- Lower case of a slide-in battery pack for a toy drone; a child changes it by hand.
- Datum: middle of the outer end's lower edge, x inward, z up, mm.
- The bay is 29.9 wide and leaves z 0 to 12.7; a plug stops the pack at x 61.7. Below the mouth is a way 14.8 wide and 3.7 deep. It runs on inside, 4.7 deep behind the catch, but from x 25.2 a circuit board stands in it, up to z -1.2.
- A fixed catch across that way has its top at z -3.7 and its inner face at x 10.65. The pack must hold there and let go under a thumb.
- Contents: a pouch cell 40 x 25 x 9.5 with a 3 mm board on its inner end; a charging board 13.8 x 26.8 x 0.8, underside at z 2, centred at x 53.55.
- That board's sockets face out: 7.6 x 4 at the inner end, and 7.5 x 2.45 at the left side.
- A lid, 1.1 thick, is joined permanently on top.
- Upside down, the pack must not enter.
- Drops of 1.5 m; 200,000 a year.

The cell must be shut in and the latch must survive a child's thumb. Injection-moulded ABS gives both a stiff case and a spring in one piece.

Floor and walls are 1.0 mm, with the rim at z 11.4. A 1.1 mm bulkhead at x 45.4 separates the cell from the board, and is notched for the leads. Two ribs carry the board at z 2, and notches in the walls let its sockets drop in.

The latch is a tongue under the closed floor, 14 wide, rooted at x 22 and thinning from 2.1 to 1.3 mm. Its barb stands 0.6 deep behind the catch. The floor stops the tip after 2.3 mm, which keeps the strain below 1.5 x 2.1 x 2.3/21.2² = 1.6%. A slide in the mould forms this gap. A lip at the tip draws the pack out.

A 1 mm rib under the floor blocks the pack when it is upside down.

The part in build123d (millimetres):

```python
"""Battery tray. A shut room for the cell, and one ahead of it for the charging board"""

import math
from build123d import *

DRAFT = 1.0
PACK_L = 61.7
PACK_W = 29.5
PACK_H = 12.5
PACK_WALL = 1.0
LID_T = 1.1
CELL_LEAD_Z = 8.2
POWER_LEAD_D = 1.6
BULKHEAD_X, BULKHEAD_T, BULKHEAD_NOTCH = 45.4, 1.1, 4.6  # shuts the cell's room, and backs the charging board
LATCH_TIP, LATCH_ROOT, LATCH_W, LATCH_DROP, LATCH_T, LATCH_LIP = 0.8, 22, 14, 3.6, (1.3, 2.1), 1.9  # thickness at tip and root
BARB_X = 11
BARB_H = 0.7
KEY_W = 1.2
KEY_H = 1
CHARGER_AT, CHARGER_SIZE, CHARGER_RIB_Y = (53.55, 0, 2), (13.8, 26.8, 0.8), 6.5
CHARGER_TOP = CHARGER_AT[2] + CHARGER_SIZE[2]
USB_W = 7.5
PLUG_W = 7.6


def oblong(x0, x1, y0, y1, radius=0):
    return [(x0, y0, radius), (x1, y0, radius), (x1, y1, radius), (x0, y1, radius)]


def outline(points, inset=0.0, plane=Plane.XY):
    """A closed wire through anticlockwise corners (u, v, radius), each side set in by inset."""
    corners = []
    for before, (u, v, radius), after in zip(points[-1:] + points[:-1], points, points[1:] + points[:1]):
        at = Vector(u, v)
        come, go = (at - Vector(before[:2])).normalized(), (Vector(after[:2]) - at).normalized()
        at += Vector(-come.Y - go.Y, come.X + go.X) * (inset / (1 + come.dot(go)))
        turn = math.atan2(come.cross(go).Z, come.dot(go))
        radius = radius and max(radius - math.copysign(1, turn) * inset, 0.15)
        reach = radius * math.tan(abs(turn) / 2)
        middle = at + (go - come).normalized() * (radius / math.cos(turn / 2) - radius)
        corners.append((at - come * reach, middle, at + go * reach))
    edges = []
    for (start, middle, end), following in zip(corners, corners[1:] + corners[:1]):
        if (end - start).length > 1e-6:
            edges.append(Edge.make_three_point_arc(start, middle, end))
        if (following[0] - end).length > 1e-6:
            edges.append(Edge.make_line(end, following[0]))
    return plane * Wire(edges)


def stack(points, levels, plane=Plane.XY, ruled=True):
    """A loft of one outline through levels (height, set in by)."""
    return Solid.make_loft([outline(points, inset, plane.offset(z)) for z, inset in levels], ruled)


def drafted(points, root, tip, inset=0.0, plane=Plane.XY, draft=DRAFT):
    """An outline carried from height root to height tip, narrowing by the draft."""
    return stack(points, [(root, inset), (tip, inset + abs(tip - root) * math.tan(math.radians(draft)))], plane)


def prism(points, start, end, inset=0.0, plane=Plane.XY):
    return Solid.extrude(Face(outline(points, inset, plane.offset(start))), plane.z_dir * (end - start))


def with_image(*solids):
    return [*solids, *(s.mirror(Plane.XZ) for s in solids)]


def pack_plan():
    return oblong(0, PACK_L, -PACK_W / 2, PACK_W / 2, 1.4)


def pack_notches(reach=1):
    """The ways for the battery socket, in the front wall, and for the charging socket, in the left one."""
    def notch(middle, width):
        return [(middle - width / 2 - 0.1, CHARGER_TOP - 0.1, 0), (middle + width / 2 + 0.1, CHARGER_TOP - 0.1, 0), (middle + width / 2 + 0.6, PACK_H + 1, 0), (middle - width / 2 - 0.6, PACK_H + 1, 0)]

    return [prism(notch(0, PLUG_W), PACK_L - 1.5, PACK_L + reach, plane=Plane.YZ), prism(notch(CHARGER_AT[0], USB_W), -PACK_W / 2 - reach, 1.5 - PACK_W / 2, plane=Plane.XZ)]


def latch_gap(reach=1):
    """The room between the floor and the latch, into which the latch is pressed."""
    tip, root = (thick - LATCH_DROP for thick in LATCH_T)
    return [(-reach, tip, 0), (LATCH_TIP, tip, 0), (LATCH_ROOT, root, 0.55), (LATCH_ROOT, -0.28, 0.55), (LATCH_TIP, 0, 0), (-reach, 0, 0)]


def latch_width():
    return drafted(oblong(-30, PACK_L, -LATCH_W / 2, LATCH_W / 2), PACK_WALL, -LATCH_DROP - LATCH_LIP - 1, draft=0.6)


rim, under = PACK_H - LID_T, -LATCH_DROP
# the latch lies under the floor, which stops it; the thumb presses it up, and draws the pack out by its lip
latch = [(LATCH_TIP, 0.3, 0), (LATCH_TIP, under, 0), (LATCH_TIP + 0.1, under - LATCH_LIP, 0.4), (LATCH_TIP + 1.6, under - LATCH_LIP, 0.4), (LATCH_TIP + 1.9, under, 0.5),
         (BARB_X, under, 0), (BARB_X, under - BARB_H, 0), (BARB_X + 0.6, under - BARB_H, 0), (BARB_X + 3, under, 0), (LATCH_ROOT + 1.9, under, 1), (LATCH_ROOT + 2.3, 0.3, 0)]
with BuildPart() as tray:
    add(stack(pack_plan(), [(0, 0.6), (0.5, 0.13), (rim, 0)]))
    add(drafted(pack_plan(), PACK_H, PACK_WALL, PACK_WALL, draft=0.6), mode=Mode.SUBTRACT)
    add(prism(latch, -LATCH_W, LATCH_W, plane=Plane.XZ).cut(prism(latch_gap(), -LATCH_W, LATCH_W, plane=Plane.XZ)) & latch_width())
    # the key: upside down, it meets the upper edge of the bay's mouth as the pack is offered
    add(drafted(oblong(LATCH_ROOT + 1, PACK_L - 0.7, -KEY_W / 2, KEY_W / 2), 0, -KEY_H))
    # the bulkhead, with a notch for the cell's leads, and the ribs under the board
    half = PACK_W / 2 - PACK_WALL / 2
    add(drafted(oblong(BULKHEAD_X - 0.1, BULKHEAD_X + BULKHEAD_T + 0.05, -half, half), PACK_WALL / 2, rim - 0.9, draft=0.6))
    add(drafted(oblong(BULKHEAD_X - 1, BULKHEAD_X + 2, -BULKHEAD_NOTCH, BULKHEAD_NOTCH), rim, CELL_LEAD_Z - POWER_LEAD_D), mode=Mode.SUBTRACT)
    add(with_image(drafted(oblong(BULKHEAD_X + 0.5, PACK_L - PACK_WALL / 2, CHARGER_RIB_Y - 0.5, CHARGER_RIB_Y + 0.5), PACK_WALL / 2, CHARGER_AT[2])))
    add(pack_notches(), mode=Mode.SUBTRACT)

result = tray.part
```
